Inside each balance spring of a palletizing robot something must keep the coils straight as the spring stretches and swings, and must also hold the spring stretched on the bench so that it can be hung without load. Measured from the lower eye, the spring's lower plug has a 20 mm bore for the part from 104 to 134 mm, with no floor beneath it. The upper eye moves between 867.5 and 1,097 mm. It carries a tube with two dry-running bushes of 20 mm bore, which lie 589 to 614 and 689 to 714 mm below it, and a threaded shank whose tip ends 94 mm below it. That tip presses on the part with 1.7 kN during fitting. Supply 600 a year, for two shifts of sliding in dusty air.

A straight round rod does both jobs: the bushes slide on it, and its end props the spring open on the bench. It is sawn from bright C45 bar, ground to 19.94 mm and hard chromed, because dry bushes want a smooth, hard surface that does not rust.

Length is the one size to settle. At the shortest span the upper tip stands 867.5 - 94 = 773.5 mm from the lower eye. A 668 mm rod, glued into the plug from 104 mm up, ends at 772 mm, so it clears the tip by 1.5 mm in service. Screwing the tip in further brings it onto the rod, which then holds the spring stretched.

As a strut the rod would buckle at about π² x 210,000 x 7,760 / 668² = 36 kN, against 1.7 kN. Small chamfers of 0.45 mm lead it into the bushes.

CAD program (build123d, mm):

```python
"""Guide rod. Its lower end lies on z = 0, which is 104 mm from the lower eye; z points to the upper eye."""

import math
from collections import namedtuple
from build123d import *

STOCK = 3
LEAD = 1
PLAY = 0.06
SINK = 2.24  # head of an ISO 10642 screw, in diameters
METRIC = {3: (0.5, 5.5, 2.5, 3.4, 6.5), 4: (0.7, 7, 3, 4.5, 8), 5: (0.8, 8.5, 4, 5.5, 10), 6: (1, 10, 5, 6.6, 11), 8: (1.25, 13, 6, 9, 15),
          10: (1.5, 16, 8, 11, 18), 12: (1.75, 18, 10, 13.5, 20), 16: (2, 24, 14, 17.5, 26), 20: (2.5, 30, 17, 22, 33)}
GUIDE_ROD = (20, 668)
X = Vector(1, 0, 0)
Y = Vector(0, 1, 0)


def facing(at, up):
    """A place whose z points along up."""
    return Plane(at, Y if abs(Vector(up).X) > 0.9 else X - Vector(up) * Vector(up).X, up).location


def oblong(width, height, r=0, u=0, v=0):
    return [(u + a * width / 2, v + b * height / 2, r) for a, b in ((-1, -1), (1, -1), (1, 1), (-1, 1))]


def outline(corners):
    """A face through corners (u, v) or (u, v, radius)."""
    if sum(a[0] * b[1] - b[0] * a[1] for a, b in zip(corners, [*corners[1:], corners[0]])) < 0:
        corners = corners[::-1]
    points, bends = [Vector(*c[:2]) for c in corners], []
    for before, at, after, corner in zip([points[-1], *points], points, [*points[1:], points[0]], corners):
        if corner[2:] and corner[2]:
            a, b, r = (before - at).normalized(), (after - at).normalized(), corner[2]
            half = math.radians(a.get_angle(b)) / 2
            bends.append([at + a * (r / math.tan(half)), at + (a + b).normalized() * (r / math.sin(half) - r), at + b * (r / math.tan(half))])
        else:
            bends.append([at])
    edges = []
    for bend, following in zip(bends, [*bends[1:], bends[0]]):
        if len(bend) == 3:
            edges.append(Edge.make_three_point_arc(*bend))
        if (bend[-1] - following[0]).length > 1e-6:
            edges.append(Edge.make_line(bend[-1], following[0]))
    return Face(Wire(edges))


def prism(corners, low, high, plane=Plane.XY, taper=0):
    face, way = plane.offset(low) * outline(corners), plane.z_dir * (high - low)
    return Solid.extrude_taper(face, way, taper) if taper else Solid.extrude(face, way)


def turned(profile, place=Location()):
    """A profile of (radius, z) corners, revolved about the z of its place."""
    return Solid.revolve(Plane.XZ * outline(profile), 360, Axis.Z).move(place)


def stepped(start, outside, inside=(), chamfer=0.8):
    """The profile of a turned piece, from its diameters, each with the z where it ends. Outer corners get a lead-in."""
    def stairs(steps):
        points = []
        for (d, z), (before, at) in zip(steps, [(None, start), *steps]):
            slight = before is not None and abs(d - before) < 0.5
            if slight and d > before:
                points[-1] = (before / 2, at - 2)
            points += [(d / 2, at + 2 * (slight and d < before)), (d / 2, z)]
        return points
    points = [Vector(p) for p in stairs(outside) + stairs(inside or [(0, outside[-1][1])])[::-1]]
    profile = []
    for k, (before, at, after) in enumerate(zip([points[-1], *points], points, [*points[1:], points[0]])):
        a, b = before - at, after - at
        size, drilled = min(chamfer, 0.4 * a.length, 0.4 * b.length), k >= 2 * len(outside) and at.X < 10
        profile += [at + a.normalized() * size, at + b.normalized() * size] if not drilled and b.normalized().cross(a.normalized()).Z > 0.9 else [at]
    return [(p.X, p.Y) for p in profile]


def ring(outside, inside, z0, z1):
    return turned([(inside / 2, z0), (outside / 2, z0), (outside / 2, z1), (inside / 2, z1)])


def round_bar(d, at, along, length):
    return Solid.make_cylinder(d / 2, length, Plane(facing(at, along)))


def slot(x, length, width, z0, z1):
    with BuildPart() as part:
        with BuildSketch(Plane((x, 0, z0))):
            SlotOverall(length, width)
        extrude(amount=z1 - z0)
    return part.part


Pad = namedtuple("Pad", "at up d high inner", defaults=(STOCK + 1, 0))  # a round face; inner: what is already open
Land = namedtuple("Land", "at up length width high", defaults=(STOCK + 1,))  # an oblong face
Rebate = namedtuple("Rebate", "at up d inner high")  # a ring-shaped face, with the walls beside it
Seat = namedtuple("Seat", "at up d depth cored lead", defaults=(0, LEAD))  # a bore; cored: the hole that is there before
Drilled = namedtuple("Drilled", "at up d depth head_d head_depth", defaults=(0, 0))
Sunk = namedtuple("Sunk", "at up size depth")  # for an ISO 10642 screw
Reamed = namedtuple("Reamed", "at up d depth")
Tapped = namedtuple("Tapped", "at up d depth pitch", defaults=(0,))
Keyseat = namedtuple("Keyseat", "at up length width depth turn", defaults=(0,))
Slit = namedtuple("Slit", "at up length width across")  # sawn square to up, from its closed end toward -x


def pitch_of(hole):
    return hole.pitch or METRIC[hole.d][0]


def pilot_of(hole):
    """Diameter and depth of the hole that is drilled before the tap or reamer."""
    if isinstance(hole, Reamed):
        return hole.d - 0.3, hole.depth
    return round(hole.d - pitch_of(hole) + 0.01, 1), hole.depth + 3 * pitch_of(hole)


def removed_by(cut):
    place = facing(cut.at, cut.up)
    if isinstance(cut, Land):
        return place * prism(oblong(cut.length, cut.width, 10), 0, cut.high)
    if isinstance(cut, Keyseat):
        return place * Rot(0, 0, cut.turn) * slot(0, cut.length, cut.width, -cut.depth, 1)
    if isinstance(cut, Rebate):
        return place * ring(cut.d, cut.inner, 0, cut.high)
    if isinstance(cut, Slit):
        return place * prism(oblong(cut.length, cut.across, u=-cut.length / 2), -cut.width / 2, cut.width / 2)
    if isinstance(cut, Sunk):
        r, head = METRIC[cut.size][3] / 2, SINK * cut.size / 2
        return turned([(0, 0), (head, 0), (r, r - head), (r, -cut.depth), (0, -cut.depth)], place)
    r = cut.d / 2
    if isinstance(cut, Pad):
        return round_bar(cut.d, cut.at, cut.up, cut.high)
    if isinstance(cut, Seat):
        mouth = [(r + cut.lead, 0), (r, -cut.lead)] if cut.lead else [(r, 0)]
        return turned([(0, 0), *mouth, (r, -cut.depth), (0, -cut.depth)], place)
    if isinstance(cut, Drilled):
        mouth = [(cut.head_d / 2, 0), (cut.head_d / 2, -cut.head_depth), (r, -cut.head_depth)] if cut.head_d > cut.d else [(r, 0)]
        return turned([(0, 0), *mouth, (r, -cut.depth), (0, -cut.depth)], place)
    if isinstance(cut, Reamed):
        return round_bar(cut.d, cut.at, -cut.up, cut.depth)
    d, depth = pilot_of(cut)
    return turned([(0, 0), (r, 0), (r, -cut.depth), (d / 2, -cut.depth), (d / 2, -depth), (0, -depth)], place)


def machine(cuts):
    """Cuts the features from the part that is being built: faces, then bores, then holes."""
    for kinds in ((Pad, Land, Rebate), (Seat, Keyseat, Slit), (Drilled, Sunk, Reamed, Tapped)):
        if tools := [removed_by(cut) for cut in cuts if isinstance(cut, kinds)]:
            add(tools, mode=Mode.SUBTRACT)


GUIDE_ROD_PROFILE = stepped(0, [(GUIDE_ROD[0] - PLAY, GUIDE_ROD[1])], chamfer=0.45)
profile = GUIDE_ROD_PROFILE
cuts = ()

with BuildPart() as piece:
    revolve(Plane.XZ * outline(profile), Axis.Z)
    machine(cuts)

result = piece.part
```
